- Job: hold a sintered filter disc, 14 mm across and 3 mm thick, in front of the gas inlet of a valve block, so that grit cannot block the metering holes behind it.
- Datum: outer face of the valve block, z = 0; z runs outward.
- Valve block: G 1/4 female thread, 12 mm deep, on the axis.
- Seal on that face: a flat aluminium ring, 13.3 mm inside, 17 mm outside, 1.5 mm thick. It has to be centred.
- Gas: room air, drawn in at about 7 mbar L/s when no nitrogen is piped.
- It is unscrewed for cleaning with an ordinary spanner.
- Indoor air; 400 a year.

A spanner part with a thread and a bore comes straight from hexagon bar: 17 mm stainless 304, sawn and turned. The flats need no milling, and 17 mm also covers the sealing ring.

- The stud is 11 mm long. Less the 1.5 mm ring, it enters the block by 9.5 mm and cannot bottom in the 12 mm thread.
- The first millimetre of the stud is a plain collar of 13.16 mm, which centres the ring. A 2 mm relief follows, where the threading tool runs out.
- A 7 mm bore passes the gas and leaves a wall of 2 mm under the relief.
- The disc is pressed into a 13.9 mm seat at the outer end, 1 mm below the rim, where it is protected from knocks.
- Outside, the body is 26 mm long. Its outer 12 mm taper lightly, which takes off the corners.

The part in build123d (millimetres):

```python
"""Filter body. Here z = 0 is its shoulder, which lies on the sealing ring, 1.5 mm outside the valve block's face."""

from collections import namedtuple
from build123d import *

Groove = namedtuple("Groove", "r z0 z1")


def top(z):
    return Plane.XY.offset(z)


BODY_R = 154
G14 = 13.157
COLLAR_H = 1
RUN_OUT = 3
FILTER_AF, FILTER_L, FILTER_STUD, DISC_R, DISC_T = 17, 26, 11, 7, 3
FILTER_OUT = [(G14 / 2 - 1, -FILTER_STUD), (G14 / 2, 1 - FILTER_STUD), (G14 / 2, 0), (10, 0), (10, FILTER_L - 12), (8.2, FILTER_L)]
FILTER_IN = [(3.5, -FILTER_STUD), (3.5, FILTER_L - DISC_T - 1), (DISC_R - 0.05, FILTER_L - DISC_T - 1), (DISC_R - 0.05, FILTER_L)]
FILTER_RELIEF = Groove(G14 / 2 - 1, -RUN_OUT, -COLLAR_H)


def turn(outside, inside=None, grooves=(), inner_grooves=()):
    """Revolves the section between two rising profiles of (r, z), less its grooves."""
    with BuildSketch(Plane.XZ, mode=Mode.PRIVATE) as section:
        Polygon(*outside, *(inside or [(0, outside[0][1]), (0, outside[-1][1])])[::-1], align=None)
        for cuts, way in ((grooves, Align.MIN), (inner_grooves, Align.MAX)):
            for r, z0, z1 in cuts:
                with Locations((r, z0)):
                    Rectangle(BODY_R, z1 - z0, align=(way, Align.MIN), mode=Mode.SUBTRACT)
    revolve(section.sketch, Axis.Z)


def hexagon(flats, z0, z1, mode=Mode.ADD):
    with BuildSketch(top(z0), mode=Mode.PRIVATE) as outline:
        RegularPolygon(flats / 2, 6, major_radius=False)
    extrude(outline.sketch, z1 - z0, mode=mode)


with BuildPart() as body:
    turn(FILTER_OUT, FILTER_IN, [FILTER_RELIEF])
    hexagon(FILTER_AF, -FILTER_STUD, FILTER_L, Mode.INTERSECT)

result = body.part
```
